In a servo gearbox, one gear spins freely on another gear's shaft. This is its small half, which also carries the large half. Datum: face of the bush that it stands on, z up along the shaft.
- Shaft: hardened, ground steel, 1.485 mm, with a 0.2 mm root radius where it meets a collar at z = 2.85.
- Carries a brass wheel, 1 mm wide, bore 2.5 mm, at the lower end; it must not slip at 15 mN·m.
- Drives a 30-tooth brass wheel, module 0.3, 20°, shift −0.5, at 6 mm centre distance, lying from z = 1.45 to 2.65 with 0.1 mm of float each way. Reduction 3 : 1.
- About 3,600 rpm running free, greased once for life.
- 20,000 a year.

A 3 : 1 step from a 30-tooth wheel means 10 teeth, and a shift of +0.5 keeps them clear of undercut.

The piece is both gear and plain bearing, sliding at less than 0.3 m/s on hardened steel. Phosphor bronze suits both jobs, so no separate bush is needed. A bush would have to fit between the 1.485 mm shaft and the 2.55 mm root circle.

It is turned and hobbed, 2.75 mm long, which leaves 0.1 mm of end play below the collar. The teeth take the upper 1.7 mm and cover the driven wheel through its float. Below them is a round seat of 2.53 mm, 0.03 mm over the wheel's bore. The wheel is pressed up against the tooth ends.

The bore is 1.5 mm and leaves 0.5 mm of wall. The press can close it slightly, so it is sized again once the wheel is on. Its upper mouth has a 0.2 mm chamfer to clear the shaft's root radius.

CAD program (build123d, mm):

```python
"""First pinion. z = 0 is the end of the wheel's seat."""

from collections import namedtuple
from math import acos, cos, pi, radians, sin, tan
from build123d import *

Gear = namedtuple("Gear", "teeth shift topping thinning")  # profile shift and topping in modules, thinning in mm off each tooth
MODULE = 0.3
PINIONS = [Gear(8, 0.5, 0.12, 0.015), Gear(10, 0.5, 0.05, 0.015), Gear(8, 0.56, 0.14, 0.008), Gear(13, 0.7, 0.05, 0.006)]
WHEEL_W = [1, 1.2, 2.25]
PINION_L = [1.7, 2.5, 3.4]
WHEEL_BORE = [2.5, 2, 3]  # each wheel is pressed onto a round seat of its pinion, up to the ends of the teeth
THRUST_L = 0.1
MIDDLE_BORE = 1.5
FIRST_BORE = MIDDLE_BORE  # the sizing punch goes through it again once its wheel is on
PRESS = 0.015
REAMED_PRESS = 0.02  # the second wheel's bore is only reamed
SEAT_D = [bore + grip for bore, grip in zip(WHEEL_BORE, (2 * PRESS, REAMED_PRESS, PRESS))]  # the first seat is turned, the others are ground
EDGE_BREAK = 0.1
JOURNAL_ROOT_R = 0.2
FIRST_SEAT_L = WHEEL_W[0] + THRUST_L / 2
FOOT = (Align.CENTER, Align.CENTER, Align.MIN)


def level(z):
    return Plane.XY.offset(z)


def polar(radius, angle):
    return radius * cos(angle), radius * sin(angle)


def tip_d(gear):
    return MODULE * (gear.teeth + 2 + 2 * gear.shift - 2 * gear.topping)


def toothed(gear):
    """Involute teeth of 20 degrees, the first on +x."""
    teeth, pressure, pitch = gear.teeth, radians(20), MODULE * gear.teeth / 2
    base, root, tip = pitch * cos(pressure), pitch + MODULE * (gear.shift - 1.25), tip_d(gear) / 2
    thickness, foot = MODULE * (pi / 2 + 2 * gear.shift * tan(pressure)) - gear.thinning, max(base, root)

    def flank(radius, middle, side):
        roll = acos(min(base / radius, 1))
        return polar(radius, middle + side * (thickness / (2 * pitch) + tan(pressure) - pressure - tan(roll) + roll))

    with BuildSketch() as outline:
        with BuildLine():
            for k in range(teeth):
                middle, following = 2 * pi * k / teeth, 2 * pi * (k + 1) / teeth
                for side in (-1, 1):
                    ThreePointArc(*[flank(radius, middle, side) for radius in (foot, (foot + tip) / 2, tip)])
                    if root < foot:
                        Line(flank(root, middle, side), flank(foot, middle, side))
                RadiusArc(flank(tip, middle, -1), flank(tip, middle, 1), -tip)
                RadiusArc(flank(root, middle, 1), flank(root, following, -1), -root)
        make_face()
    return outline.sketch


def turned(points):
    """The section of a round piece, from (radius, height) corners."""
    with BuildSketch(Plane.XZ) as section:
        with BuildLine():
            Polyline(*points, close=True)
        make_face()
    return section.sketch


def seat(d, depth, lead_in):
    """A flat-bottomed hole with a chamfered mouth, from z = 0 down."""
    with BuildPart() as hole:
        revolve(turned([(0, 0), (d / 2 + lead_in, 0), (d / 2, -lead_in), (d / 2, -depth), (0, -depth)]), Axis.Z)
    return hole.part


length = FIRST_SEAT_L + PINION_L[0]
with BuildPart() as pinion:
    Cylinder(SEAT_D[0] / 2, FIRST_SEAT_L, align=FOOT)
    chamfer(pinion.edges().group_by(Axis.Z)[0], EDGE_BREAK)
    with BuildSketch(level(FIRST_SEAT_L)):
        add(toothed(PINIONS[1]))
    extrude(amount=PINION_L[0])
    with Locations((0, 0, length)):
        add(seat(FIRST_BORE, length, JOURNAL_ROOT_R), mode=Mode.SUBTRACT)

result = pinion.part
```
